- Purpose: hold and feed the red, amber and green lamps of a toy traffic light, with a resistor for each.
- Datum: centre of the lowest lamp. The others are 12 and 24 mm above it.
- Lamps are 5 mm types, flange 5.8, with two 0.5 mm leads 2.54 apart across the head. They must line up with holes of 5.2 in the head's front.
- The head's cavity is 13.9 wide; it runs from 6.5 below the datum to 30.5 above at its sides.
- At 6 and 18 up, on the centreline, 3.8 mm spigots of the front shell enter the board by 1.4. The shells clamp it there between faces 1.6 apart.
- Four thin wires, 0.8 over their covering, come up the post and end near the bottom of the head.
- 5 V, up to 20 mA a lamp. One per kit, 5,000 kits a year.

The shells leave 1.6 mm between their clamping faces, a standard FR4 thickness, so an etched board fits without packing.

It is 12 mm wide and 35.5 mm long. That leaves about 1 mm at each side of the cavity, so only the spigots locate it. Their holes are 4.0 mm, giving 0.1 mm of play all round, and the lamps stay in line with the openings in the head.

The spigots lie midway between lamps, where they clear the flanges. Beside each spigot hole 4 mm of board remains on either side for tracks.

The lamps' leads and the four wires share one hole size, 0.9 mm. The wires enter in a row 4.3 mm below the lowest lamp, 2 mm apart, straight above the post. This leaves 1.1 mm of board between neighbouring holes for the solder pads.

The part in FreeCAD (millimetres):

```python
"""Lamp strip board. The brief's datum, the centre of the lowest lamp, is at x = 0, y = 76; +y is up.
The back is z = 0, and the lamps stand on the front, z = 1.6."""

import FreeCAD as App
import Part
from FreeCAD import Vector

BOARD_T = 1.6
BOARD_R = 1
LEAD_PITCH = 2.54
LEAD_HOLE = 0.9
SIGNALS = [100, 88, 76]  # red, amber, green
MAST_SCREWS = [(0, 82), (0, 94)]
MAST_SPIGOT_HOLE = 4
LAMP_STRIP_W = 12
LAMP_STRIP_FROM = 70
LAMP_STRIP_TO = 105.5
STRIP_WIRES = [(x, 71.7) for x in (-3, -1, 1, 3)]


def rods(diameter, start, end, at):
    """Cylinders from height start to height end."""
    return [Part.makeCylinder(diameter / 2, end - start, Vector(x, y, start)) for x, y in at]


def row(count, pitch):
    return [(k - (count - 1) / 2) * pitch for k in range(count)]


def legs(places, pitch=LEAD_PITCH):
    """Two points along x for each place."""
    return [(x + s, y) for x, y in places for s in row(2, pitch)]


board = Part.makeBox(
    LAMP_STRIP_W, LAMP_STRIP_TO - LAMP_STRIP_FROM, BOARD_T, Vector(-LAMP_STRIP_W / 2, LAMP_STRIP_FROM, 0)
)
corners = [e for e in board.Edges if e.BoundBox.ZLength > BOARD_T / 2]
board = board.makeFillet(BOARD_R, corners)
holes = rods(LEAD_HOLE, 0, BOARD_T, legs([(0, y) for y in SIGNALS]) + STRIP_WIRES)
holes += rods(MAST_SPIGOT_HOLE, 0, BOARD_T, MAST_SCREWS)
board = board.cut(holes)

result = board
Part.show(result)
```
